Body that turns on a palletizing robot's base and carries its shoulder; 100 a year, dusty hall. Datums: turning axis, underside, middle plane.

- Waist reducer, underside: Ø360 spigot, 16 M12 on 396. Its Ø298 gear runs in oil, 42 to 64 up. A Ø95 cable tube passes through, with a 95 × 120 × 12 lip seal at the top.
- Waist motor: 187.5 out, 55° from rearward to near, seat 87 up; Ø130 spigot, four M10 on 215.
- Shoulder: 260 forward, 444.5 up. Two reducers enter from outside, seats 192 each side; Ø244 spigots, Ø288 flanges, 16 M10 on 268. Between them arms need 165 near, 139 far.
- Levelling pin: 300 from the shoulder, 30° above rearward, face 232 far; Ø45 root 26 long, two M8.
- Ø40 stop pin, 284 forward, 60 deep, held by an M8 set screw from the far side, 30 up.
- 54 × 36 buffers, 154 from the shoulder: near 22.5° and 202.5°, 148 from the middle plane; far 170° and 270°, 123 from it.
- Cable holders on top, M8: two 115 far, 18 forward and rearward; one 170 far; one 195 near, 25 forward.
- Ø10 gauge pins that set the axes at zero: 266 rearward; 165 from the shoulder, near 270° and far 308°.

Peaks: 5,000 N m about the waist, 7,800 at each reducer.

Three drives, an oil room and a levelling pin must hold their places to each other, so this is one cored sand casting in ductile iron, bored after stress relief. Machined faces carry 4 mm of stock and the walls have draft.

Two cheeks rise from a flat deck 112 mm above the underside. Their inner faces stand 169 mm and 144 mm from the middle plane, which clears the arms by 4 and 5 mm. The reducers' bores open outward, so each unit slides in after the arms are in place.

The cheeks are thickened at their feet, where the shoulder's moments enter the deck, and are pocketed there to save iron. The near pocket opens inward and the far one outward.

A horn on the far cheek reaches back to the levelling pin. The stop pin has its own boss in front. Buffer blocks are cast onto the cheeks, so a stopped arm pushes directly on the casting.

Two of the waist motor's M10 holes, threaded 20 mm deep, break through the oil room's 15 mm ceiling. Their screws need thread sealant and must reach no more than 15 mm in, as the gear turns 8 mm below that ceiling.

The part in CadQuery (millimetres):

```python
"""Turret. Heights are from the foot of the robot's base, 298 below the turret's underside."""

import math
import cadquery as cq


class Around:
    """A circle that an outline wraps round."""

    def __init__(self, x, y, r):
        self.x, self.y, self.r = x, y, r


XY = cq.Plane.named("XY")
SIDE = cq.Plane.named("XZ")  # x to the arm's rear, y up, z to the near side
PITCH = {3: 0.5, 4: 0.7, 5: 0.8, 6: 1, 8: 1.25, 10: 1.5, 12: 1.75, 16: 2, 20: 2.5, 24: 3}


def polar(r, angle, about=(0, 0)):
    return (about[0] + r * math.cos(math.radians(angle)), about[1] + r * math.sin(math.radians(angle)))


def bolt_circle(d, count, first=0, about=(0, 0)):
    return [polar(d / 2, first + 360 * k / count, about) for k in range(count)]


SHOULDER = (-260, 742.5)  # axis 2 and 3, from axis 1 and the foot
LEVER = 300  # short side of both levelling parallelograms
REAR_LEVER = polar(LEVER, 30)
DRAFT, STOCK = 1.5, 4  # sand castings: draft, and stock on machined faces
STOP_R = 284
STOP_D = 40
STOP_IN = 60
STOP_GROOVE = 30
WAIST_SPIGOT = 360
MODULE = 2.5
PINION_TEETH = 33
GEAR_TEETH = 117
MOTOR_1_ANGLE, MOTOR_1_SEAT = -55, 385
MOTOR_1 = polar(MODULE * (PINION_TEETH + GEAR_TEETH) / 2, MOTOR_1_ANGLE)
WAIST_CASE_HOLES = bolt_circle(396, 16, MOTOR_1_ANGLE + 11.25)
WAIST_THREAD, PINION_FLOOR, PINION_WELL = 23, 335, 328  # the case's threads end below the oil room
ANGLE_HOLES = [(-18, 115), (18, 115)]
OIL_FILLER = (-265, 58)
FILLER_TOP = 450
PLUG_D = 12
PLUG_PITCH = 1.5
PLUG_THREAD = 13
TURRET_UNDER, TURRET_R, GEAR_ROOM_TOP, DECK = 298, 235, 370, 410
DECK_FRONT, CHEEK_R, NEAR_PAD, FAR_PAD = -368, 184, 263, -236
NEAR_CHEEK, FAR_CHEEK = (169, 237), (-144, -206)  # inner and outer face
REAR_PIVOT = (SHOULDER[0] + REAR_LEVER[0], SHOULDER[1] + REAR_LEVER[1])
LIFTING_EYE, LIFTING_AT = 34, polar(210, 148, SHOULDER)
CASE_SEAT = 192
CASE_SPIGOT = 244
CASE_D = 288
CASE_HOLES, CASE_THREAD = bolt_circle(268, 16, 11.25, SHOULDER), 26
MOTOR_SPIGOT, MOTOR_BOLTS = 130, 215
PIN_ROOT = 45
PIN_IN = 26
PIN_SCREWS = [(-14, 0), (14, 0)]
LINK_FAR = 232
BUFFER_LONG = 54
BUFFER_WIDE = 36
BUFFER_HOLES = [(-15, 0), (15, 0)]
BUFFER_THREAD = 14
BUFFER_R = 154
STOP_THICK = 36
NEAR_BUFFER = 148
FAR_BUFFER = -123
STOP_SPAN = (BUFFER_R - BUFFER_LONG / 2, BUFFER_R + BUFFER_LONG / 2)
NEAR_SEATS, FAR_SEATS = ((202.5, 1), (22.5, -1)), ((-90, 1), (170, -1))
DATUM_D = 10
WAIST_DATUM = 266
SHOULDER_DATUM = 165
CRANK_DATUM = -52
FIXTURE_D = 6.8
DECK_FIXTURE, HORN_FIXTURE = [(-335, -130), (-335, -60), (-335, 55), (-335, 100)], [(-44, 645), (-30, 740), (-130, 912)]
DECK_CLAMPS = [(-25, -195), (0, 170)]


def swing(v, angle):
    c, s = math.cos(math.radians(angle)), math.sin(math.radians(angle))
    return cq.Vector(v.x * c - v.y * s, v.x * s + v.y * c, 0)


def outline(*points):
    """An outline through corners (x, y), rounded corners (x, y, radius) and, anticlockwise, circles Around(x, y, r)."""
    spots = [cq.Vector(p.x, p.y, 0) if isinstance(p, Around) else cq.Vector(p[0], p[1], 0) for p in points]
    wraps = [p.r if isinstance(p, Around) else 0 for p in points]
    ways = []
    for k in range(len(points)):
        n = (k + 1) % len(points)
        step = spots[n] - spots[k]
        ways.append(swing(step.normalized(), -math.degrees(math.asin((wraps[n] - wraps[k]) / step.Length))))
    bends = []
    for k, (point, spot, wrap) in enumerate(zip(points, spots, wraps)):
        come, go = ways[k - 1], ways[k]
        turn = math.atan2(come.cross(go).z, come.dot(go))
        if wrap:
            out, sweep_angle = cq.Vector(come.y, -come.x, 0) * wrap, math.degrees(turn) % 360
            bends.append([spot + swing(out, sweep_angle * share) for share in (0, 0.5, 1)])
        elif len(point) > 2:
            back = point[2] * math.tan(abs(turn) / 2)
            crown = spot + (go - come).normalized() * (point[2] * (1 / math.cos(turn / 2) - 1))
            bends.append([spot - come * back, crown, spot + go * back])
        else:
            bends.append([spot])
    edges = []
    for before, bend in zip(bends[-1:] + bends, bends):
        edges.append(cq.Edge.makeLine(before[-1], bend[0]))
        if len(bend) == 3:
            edges.append(cq.Edge.makeThreePointArc(*bend))
    return cq.Face.makeFromWires(cq.Wire.assembleEdges(edges))


def oblong(x0, x1, y0, y1, r=0):
    return outline(*[(x, y, r) if r else (x, y) for x, y in ((x0, y0), (x1, y0), (x1, y1), (x0, y1))])


def square(side, r=0):
    return oblong(-side / 2, side / 2, -side / 2, side / 2, r)


def slot(a, b, wide):
    return outline(Around(*a, wide / 2), Around(*b, wide / 2))


def disc(d, at=(0, 0)):
    return cq.Face.makeFromWires(cq.Wire.makeCircle(d / 2, cq.Vector(*at, 0), cq.Vector(0, 0, 1)))


def slab(face, z0, z1, on=XY):
    solid = cq.Solid.extrudeLinear(face, cq.Vector(0, 0, z1 - z0))
    return cq.Workplane(obj=solid.moved(cq.Location(on) * cq.Location((0, 0, z0))))


def rounds(d, z0, z1, at=((0, 0),), on=XY):
    return cq.Workplane(on).workplane(offset=z0).pushPoints(at).circle(d / 2).extrude(z1 - z0)


def turned(profile, at=((0, 0),), on=XY):
    """A profile of (radius, height) revolved about the plane's normal."""
    face = outline(*profile).moved(cq.Location(SIDE))
    solid = cq.Solid.revolve(face, 360.0, cq.Vector(0, 0, 0), cq.Vector(0, 0, 1))
    return cq.Workplane(on).pushPoints(at).eachpoint(lambda loc: solid.moved(loc), True)


def seat(d, mouth, floor, at=((0, 0),), on=XY, lead=1):
    """A fitting bore with a lead-in chamfer at its mouth."""
    inward = math.copysign(lead, floor - mouth)
    return turned([(0, mouth), (d / 2 + lead, mouth), (d / 2, mouth + inward), (d / 2, floor), (0, floor)], at, on)


def tapped(d, mouth, end, at=((0, 0),), on=XY):
    """Threads, blind unless the wall is thinner; the tap drill goes three pitches further."""
    drill_end = end + math.copysign(3 * PITCH[d], end - mouth)
    return rounds(d, mouth, end, at, on).union(rounds(d - PITCH[d], end, drill_end, at, on))


def drafted(face, z0, z1, edge=0, on=XY, draft=DRAFT):
    """A cast slab that tapers away from its parting at z0, with rounded outer edges."""
    parting = cq.Location((0, 0, z0))
    if z1 > z0:
        solid = cq.Solid.extrudeLinear(face.moved(parting), cq.Vector(0, 0, z1 - z0), draft)
    else:
        root = face.outerWire()
        tip = root.offset2D((z1 - z0) * math.tan(math.radians(draft)), "intersection")[0]
        solid = cq.Solid.makeLoft([root.moved(parting), tip.moved(cq.Location((0, 0, z1)))], True)
    cast = cq.Workplane(obj=solid).clean()
    if edge:
        cast = cast.faces(">Z" if z1 > z0 else "<Z").edges().fillet(edge)
    return cq.Workplane(obj=cast.val().moved(cq.Location(on)))


def countersunk(d, mouth, end, at, on=XY):
    """Clearance holes for ISO 10642 screws, whose heads are 2.24 d across."""
    clear, head, inward = 0.55 * d, 1.12 * d, math.copysign(1, end - mouth)
    return turned([(0, mouth), (head, mouth), (clear, mouth + inward * (head - clear)), (clear, end), (0, end)], at, on)


def plug_hole(mouth, end, at, on=XY):
    """The thread ends behind the plug, so that it can't be screwed through."""
    thread_end = mouth + math.copysign(PLUG_THREAD, end - mouth)
    return rounds(PLUG_D - PLUG_PITCH, mouth, end, [at], on).union(rounds(PLUG_D, mouth, thread_end, [at], on))


def pin_screws(at):
    return [(at[0] + x, at[1] + y) for x, y in PIN_SCREWS]


def pin_socket(at, mouth, back, on=XY):
    """A rod pin's root is pressed in at the mouth, and two screws from the back hold its collar to the face."""
    floor = mouth + math.copysign(PIN_IN + 1, back - mouth)
    return seat(PIN_ROOT, mouth, floor, [at], on).union(countersunk(8, back, floor, pin_screws(at), on))


AT_MOTOR_1 = cq.Location((*MOTOR_1, 0), (0, 0, 1), MOTOR_1_ANGLE)
TURRET_SEATS = [cq.Location(SIDE) * cq.Location((*SHOULDER, 0), (0, 0, 1), angle) * cq.Location((BUFFER_R, 0, z), (1, 0, 0), -90 * facing)
                for seats, z in ((NEAR_SEATS, NEAR_BUFFER), (FAR_SEATS, FAR_BUFFER)) for angle, facing in seats]
NEAR_DATUM, FAR_DATUM, HORN_BACK = polar(SHOULDER_DATUM, -90, SHOULDER), polar(SHOULDER_DATUM, CRANK_DATUM, SHOULDER), FAR_CHEEK[0] - 1


def turret_blank():
    cheek = outline((DECK_FRONT, DECK - 8), (-44, DECK - 8), Around(*SHOULDER, CHEEK_R), (-415, 565, 500))
    cheek_pad = outline((DECK_FRONT + 3, DECK - 6), (-50, DECK - 6), (-72, 545, 20), (-257, 562, 60), (-329, 582, 20), (-404, 548, 8))
    lifting_lug = outline((-440, 715), (-238, 846), (-222, 916), (-248, REAR_PIVOT[1] + 58, 10), (-346, REAR_PIVOT[1] + 58, 14), (-368, 910, 20), (-482, 890, 34))
    horn = outline((-90, 560), (-56, 560), (22, 725, 200), Around(*REAR_PIVOT, 58), (-260, 922))
    stop_rib = outline((DECK_FRONT + 2, DECK - 6), (-130, DECK - 6), (-130, 450, 15), (-352, 450, 15),
                       (-366, 515, 30), (-325, 592, 6), (-356, 620, 6), (-400, 535, 10))
    reach = math.hypot(*MOTOR_1) + 93
    motor_arm = outline(Around(0, 0, TURRET_R - 3), (reach, -93, 20), (reach, 93, 20)).moved(cq.Location((0, 0, 0), (0, 0, 1), MOTOR_1_ANGLE))
    blank = (
        turned([(0, 322), (TURRET_R - 5, 322), (470, DECK - 4), (470, DECK), (0, DECK)])
        .intersect(drafted(oblong(DECK_FRONT - 2, -42, 4 - NEAR_PAD, 4 - FAR_CHEEK[1]), DECK, 300, draft=1))
        .union(drafted(disc(2 * TURRET_R), DECK, TURRET_UNDER - STOCK, draft=1))
        .union(drafted(motor_arm, MOTOR_1_SEAT + STOCK, 312, draft=1))
        .cut(slab(oblong(-96, 150, -96, 96, 14).moved(AT_MOTOR_1), MOTOR_1_SEAT + STOCK, DECK))
        .union(rounds(150, DECK, DECK + 3 + STOCK))
        .union(slab(outline(Around(-STOP_R, 0, 36), (-TURRET_R + 6, -40), (-TURRET_R + 6, 40)), TURRET_UNDER - STOCK, DECK - 20))
        .union(drafted(oblong(-295, -225, -30, 82, 6), DECK, FILLER_TOP, edge=3, draft=3))  # oil filler block
        .union(drafted(slot((TURRET_R - 20, 0), (WAIST_DATUM, 0), 32), MOTOR_1_SEAT + STOCK, 312, draft=1))  # datum rib
        .union(drafted(cheek, *NEAR_CHEEK, edge=4, on=SIDE))
        .union(drafted(cheek, *FAR_CHEEK, edge=4, on=SIDE))
        .union(drafted(cheek_pad, NEAR_CHEEK[1] - 10, NEAR_PAD, edge=3, on=SIDE))
        .union(drafted(cheek_pad, FAR_CHEEK[1] + 10, FAR_PAD, edge=3, on=SIDE))
        .union(drafted(lifting_lug, 152, NEAR_CHEEK[0] + 3, edge=3, on=SIDE))
        .union(drafted(horn, -172, FAR_CHEEK[1] + 8, edge=4, on=SIDE))
        .union(drafted(outline(polar(160, 12, SHOULDER), Around(*REAR_PIVOT, 55), polar(160, 46, SHOULDER)), -176, HORN_BACK, edge=4, on=SIDE, draft=6))
        .union(drafted(stop_rib, FAR_CHEEK[0] - 2, -120, edge=2, on=SIDE))
    )
    for seats, cheek_face, end in ((NEAR_SEATS, NEAR_CHEEK[0] + 6, NEAR_BUFFER - BUFFER_WIDE / 2), (FAR_SEATS, FAR_CHEEK[0] - 6, FAR_BUFFER + BUFFER_WIDE / 2)):
        for angle, facing in seats:
            block = oblong(110, STOP_SPAN[1], *sorted((-facing * STOP_THICK, 0))).moved(cq.Location((*SHOULDER, 0), (0, 0, 1), angle))
            blank = blank.union(
                slab(block, cheek_face, end, SIDE)
                .intersect(rounds(2 * CHEEK_R - 2, cheek_face, end, [SHOULDER], SIDE))
                .cut(rounds(2 * STOP_SPAN[0] - 4, cheek_face, end, [SHOULDER], SIDE))
            )
    return (
        blank.union(drafted(disc(92, REAR_PIVOT), -190, -LINK_FAR - STOCK, on=SIDE, draft=3))
        .cut(slab(square(1200), REAR_PIVOT[1] + 53, 1000))  # horn and lug are level, to stand on
    )


def turret_room():
    sump = (
        turned([(100, 340), (225, 340), (325, 375, 3), (325, 382, 3), (100, 382)])
        .intersect(slab(outline((-330, -228, 20), (-90, -228, 20), Around(0, 0, 205), (-330, 182, 20)), 300, DECK))
        .cut(slab(square(224, 20).moved(AT_MOTOR_1), 300, DECK))
        .cut(slab(slot((-STOP_R, 0), (-400, 0), 72), 300, DECK))
    )
    bore = WAIST_SPIGOT / 2 - STOCK
    room = (
        turned([(0, 280), (bore, 280), (bore, 330, 5), (162, 334, 5), (160, GEAR_ROOM_TOP, 6), (50, GEAR_ROOM_TOP), (50, DECK + 20), (0, DECK + 20)])
        .union(rounds(MOTOR_SPIGOT - 24, PINION_FLOOR, DECK, [MOTOR_1]))
        .union(rounds(52, PINION_WELL, PINION_FLOOR, [MOTOR_1]))
        .union(sump)
        .union(rounds(PIN_ROOT - 2 * STOCK, -LINK_FAR + PIN_IN + 1, -LINK_FAR - STOCK, [REAR_PIVOT], SIDE))
    )
    for face, floor in ((NEAR_CHEEK[0], 222), (FAR_PAD, -168)):
        pocket = outline((-345, DECK + 10, 20), (-75, DECK + 10, 20), (-95, 530, 20), (-370, 530, 20))
        room = room.union(drafted(pocket, face, floor, edge=8, on=SIDE, draft=5))
    for s in (1, -1):
        room = room.union(rounds(CASE_SPIGOT - 2 * STOCK, s * 130, s * NEAR_CHEEK[1], [SHOULDER], SIDE))
        room = room.union(rounds(CASE_D + 2 - 2 * STOCK, s * (CASE_SEAT + STOCK), s * NEAR_CHEEK[1], [SHOULDER], SIDE))
    return room


socket = TURRET_UNDER + STOP_IN + 2
turret = (
    turret_blank()
    .cut(turret_room())
    .cut(slab(square(800), 280, TURRET_UNDER))
    .cut(seat(WAIST_SPIGOT, TURRET_UNDER, 328))
    .cut(tapped(12, TURRET_UNDER, TURRET_UNDER + WAIST_THREAD, WAIST_CASE_HOLES))
    .cut(turned([(0, TURRET_UNDER), (STOP_D / 2, TURRET_UNDER), (STOP_D / 2, socket), (0, socket + 0.3 * STOP_D)], [(-STOP_R, 0)]))
    .cut(rounds(8, 0, -45, [(-STOP_R, TURRET_UNDER + STOP_GROOVE)], SIDE))
    .cut(rounds(DATUM_D, 300, DECK, [(WAIST_DATUM, 0)]))
    .cut(rounds(DATUM_D, *NEAR_CHEEK, [NEAR_DATUM], SIDE))
    .cut(rounds(DATUM_D, *FAR_CHEEK, [FAR_DATUM], SIDE))
    .cut(rounds(160, DECK + 3, DECK + 20))
    .cut(seat(120, DECK + 3, DECK - 9))
    .cut(slab(oblong(-92, 150, -92, 92, 10).moved(AT_MOTOR_1), MOTOR_1_SEAT, DECK))
    .cut(seat(MOTOR_SPIGOT, MOTOR_1_SEAT, MOTOR_1_SEAT - 8, [MOTOR_1]))
    .cut(tapped(10, MOTOR_1_SEAT, MOTOR_1_SEAT - 20, bolt_circle(MOTOR_BOLTS, 4, MOTOR_1_ANGLE + 45, MOTOR_1)))
)
for s in (1, -1):
    turret = (
        turret.cut(rounds(CASE_D + 2, s * CASE_SEAT, s * NEAR_PAD, [SHOULDER], SIDE))
        .cut(seat(CASE_SPIGOT, s * CASE_SEAT, s * 130, [SHOULDER], SIDE))
        .cut(tapped(10, s * CASE_SEAT, s * (CASE_SEAT - CASE_THREAD), CASE_HOLES, SIDE))
    )
turret = turret.cut(rounds(LIFTING_EYE, 140, 200, [LIFTING_AT], SIDE))
for place in TURRET_SEATS:
    turret = turret.cut(tapped(6, 0, -BUFFER_THREAD, BUFFER_HOLES, cq.Plane(place)))
turret = (
    turret.cut(tapped(8, DECK, DECK - 16, ANGLE_HOLES + DECK_CLAMPS))
    .cut(plug_hole(FILLER_TOP, GEAR_ROOM_TOP, OIL_FILLER))
    .cut(rounds(FIXTURE_D, 320, DECK, DECK_FIXTURE))
    .cut(rounds(FIXTURE_D, -140, -210, HORN_FIXTURE, SIDE))
    .cut(rounds(100, -LINK_FAR, -NEAR_PAD, [REAR_PIVOT], SIDE))
    .cut(pin_socket(REAR_PIVOT, -LINK_FAR, HORN_BACK, SIDE))
)

result = turret
```
